Hood for the robot's left drive wheel. Datum: floor under the robot's centre; x rearward, y outward.

- Chassis wells, open at z 30: arm x −70.5 to 27.5, y 91.5 to 110.3; wheel x −41 to 35, y 107.5 to 126.5.
- Screw posts: (33, 97), (−12, 132), (−62, 117).
- Half-round chassis seats, which you close: 28.6 mm sleeve (y 86 to 92) and 8 mm stub (y 110 to 113) at x −54.7; 6 mm trunnion (y 89 to 91) at x −21.5; all at z 30.
- Arm: its end may rise to z 54 over the axle, x 0, and must stop there and after a 30° drop. A 7 mm wide horn (y 92 to 95.6) rises from its pivot, leaning 15° forward at the top stop. On it, 32 mm from the pivot, a 4 mm peg for the spring's other end reaches out to y 104.
- Wheel top: z 66. Deck: z 71.8.
- Spring: pulls 14 N forward from x 20, y 99.5, z 61.
- Drop switch: two 2 mm holes at x −36.9, y 85.5 and 92.

A foot on the robot pushes 138 N up at the axle. 50,000 yearly.

One cover does five jobs here: it shuts the pivots into their seats, stops the arm both ways, anchors the spring, carries the drop switch and keeps dirt in the well, except at the horn's slot and at the 2.6 by 4 mm window behind the spring's hook.

The roof over the arm lies at z 54.05, so the arm's end meets it at the top of its travel. The horn passes through a slot in that roof, and the slot's rear end stops it after 30°. The slot is 23 by 13 mm, because the horn's peg must pass it as the hood is lowered, so some dust can get through it into the robot. Over the wheel the roof rises to z 67.5, 1.5 mm clear of the tyre.

The spring's hook is a 3.4 mm square post on a rib that runs from wall to wall. The pull acts 2.2 mm above the rib, so 14 × 2.2 / (3.4³ / 6) makes under 5 MPa. ABS is enough for that. A lip keeps the spring on, and it's formed through a window in the roof, so the injection mould needs no slide.

Walls are 2.2 mm. Two pegs, one on the arm's roof and one on a small shelf beside it, locate the switch. They are 0.06 mm loose in its holes, so glue holds it. Three ears take the screws.

CAD program (CadQuery, mm):

```python
"""Left wheel housing. Hood over arm and wheel: it closes their pivots, stops the arm both ways and anchors the spring.
The robot's left is -y here: the part lies at the brief's y with a minus sign."""

import math
import cadquery as cq

DRAFT = 0.6
LARGE = (2.9, 2.3, 3.2, 6.0)
PINION, FIRST, SECOND = (0.5, 12), ((0.5, 48), (0.6, 12)), ((0.6, 46), (0.8, 12))
WHEEL_GEAR = (0.8, 44)


def centres(a, b):
    return a[0] * (a[1] + b[1]) / 2


def toward(start, length, angle):
    return start[0] + length * math.cos(math.radians(angle)), start[1] + length * math.sin(math.radians(angle))


WHEEL_D = 66
ARM_Y, PIVOT_Z, ARM_DROP = 92, 30, 30
ARM_FIRST = centres(PINION, FIRST[0])
ARM_SECOND = ARM_FIRST + centres(FIRST[1], SECOND[0])
ARM_LENGTH = ARM_SECOND + centres(SECOND[1], WHEEL_GEAR)
ARM_RISE = math.degrees(math.asin((WHEEL_D / 2 - PIVOT_Z) / ARM_LENGTH))
PIVOT_X = -ARM_LENGTH * math.cos(math.radians(ARM_RISE))
ARM_ENDS, SLEEVE_D, STUB_D = (14.5, 21), 28.6, 8
HORN = 32
HORN_WIDTH = 7
PEG_X, SPRING_Z = toward((PIVOT_X, PIVOT_Z), HORN, 90 + ARM_DROP / 2)
SPRING_Y, ANCHOR_X = 99.5, 20
ARM_WELL, WHEEL_WELL = (-70.5, 27.5, 91.5, 110.3), (-41, 35, 107.5, 126.5)
ARM_ROOF, WHEEL_ROOF = WHEEL_D / 2 + ARM_ENDS[1] + 0.05, 67.5
HOUSING_SCREWS = [(33, 97), (-12, 132), (-62, 117)]
DROP_SWITCH_X, DROP_SWITCH_Y = 2 * PIVOT_X - PEG_X + HORN_WIDTH / 2 + 5, ARM_Y - 3.2  # the horn presses it in the last 3 mm of the wheel's drop
FRAME_PIVOT_X = -21.5
TRUNNION_D = 6


def wider(box, by):
    return box[0] - by, box[1] + by, box[2] - by, box[3] + by


def block(box, start, end, r=0, draft=0):
    """The box's outline at start, extruded up to end and narrowing by the draft."""
    x0, x1, y0, y1 = box
    outline = cq.Sketch().rect(x1 - x0, y1 - y0)
    if r:
        outline = outline.vertices().fillet(r)
    return (
        cq.Workplane("XY", origin=((x0 + x1) / 2, (y0 + y1) / 2, start))
        .placeSketch(outline)
        .extrude(end - start, taper=draft)
    )


def housing_ears(width):
    ears = cq.Workplane("XY")
    for (x, y), (dx, dy) in zip(HOUSING_SCREWS, ((-4, 0), (0, -4), (0, -5))):
        ears = ears.union(
            cq.Workplane("XY", origin=(x + dx / 2, y + dy / 2, PIVOT_Z))
            .slot2D(math.hypot(dx, dy) + width, width, math.degrees(math.atan2(dy, dx)))
            .extrude(2.4)
        )
    return ears


def saddle(d, x, y0, y1):
    """Round seat for a pivot, half in the chassis and half in the wheel housing."""
    return cq.Workplane("XZ", origin=(x, y0, PIVOT_Z)).circle(d / 2).extrude(y0 - y1)


HORN_STOP = PIVOT_X + (ARM_ROOF + 2 - PIVOT_Z) * math.tan(math.radians(ARM_DROP / 2)) + HORN_WIDTH / 2 / math.cos(math.radians(ARM_DROP / 2))

# drawn on the robot's right, mirrored to the left at the end
housing = (
    block(wider(ARM_WELL, 2.4), PIVOT_Z, ARM_ROOF + 2, 3.9, DRAFT)
    .union(block(wider(WHEEL_WELL, 2.4), PIVOT_Z, WHEEL_ROOF + 2, 5.4, DRAFT))
    .union(housing_ears(6.6))
    .union(block((DROP_SWITCH_X - 3.5, DROP_SWITCH_X + 4, DROP_SWITCH_Y - 6.6, ARM_WELL[2] - 1), ARM_ROOF, ARM_ROOF + 2))
    .cut(block(wider(ARM_WELL, 0.2), PIVOT_Z, ARM_ROOF, 1.7, DRAFT))
    .cut(block(wider(WHEEL_WELL, 0.2), PIVOT_Z, WHEEL_ROOF, 3.2, DRAFT))
)

# seats for the arm's two pivots and the roller frame's trunnion
housing = (
    housing.cut(saddle(SLEEVE_D + 0.4, PIVOT_X, ARM_Y - 5, ARM_Y + 1))
    .cut(saddle(TRUNNION_D + 0.4, FRAME_PIVOT_X, ARM_Y - 5, ARM_Y + 1))
    .cut(saddle(STUB_D + 0.4, PIVOT_X, ARM_WELL[3] - 1, ARM_WELL[3] + 3.2))
    .cut(block((PEG_X - HORN_WIDTH / 2 - 0.8, HORN_STOP, ARM_Y - 0.4, ARM_Y + 12.6), ARM_ROOF, ARM_ROOF + 2))
)

# the spring's hook, on a rib from wall to wall and over a window for the mould
housing = (
    housing.union(block((ANCHOR_X + 0.6, ANCHOR_X + 3.2, ARM_WELL[2] - 1.5, WHEEL_WELL[2] - 1), ARM_ROOF + 2, SPRING_Z - 2.2, draft=DRAFT))
    .union(block((ANCHOR_X, ANCHOR_X + 3.4, SPRING_Y - 1.7, SPRING_Y + 1.7), ARM_ROOF + 2, SPRING_Z + 3.5, draft=DRAFT))
    .union(block((ANCHOR_X + 2, ANCHOR_X + 5.4, SPRING_Y - 1.4, SPRING_Y + 1.4), SPRING_Z + 1.5, SPRING_Z + 3.5))
    .cut(block((ANCHOR_X + 3.4, ANCHOR_X + 6, SPRING_Y - 2, SPRING_Y + 2), ARM_ROOF, ARM_ROOF + 2))
)

drop_switch_pegs = (
    cq.Workplane("XY", origin=(DROP_SWITCH_X + 1, DROP_SWITCH_Y, ARM_ROOF + 2))
    .pushPoints([(0, -3.25), (0, 3.25)])
    .circle(1.94 / 2)
    .extrude(5)
)
screw_holes = (
    cq.Workplane("XY", origin=(0, 0, PIVOT_Z))
    .pushPoints(HOUSING_SCREWS)
    .circle(LARGE[2] / 2)
    .extrude(2.4)
)
housing = housing.union(drop_switch_pegs).cut(screw_holes)

result = housing.mirror("XZ")
```
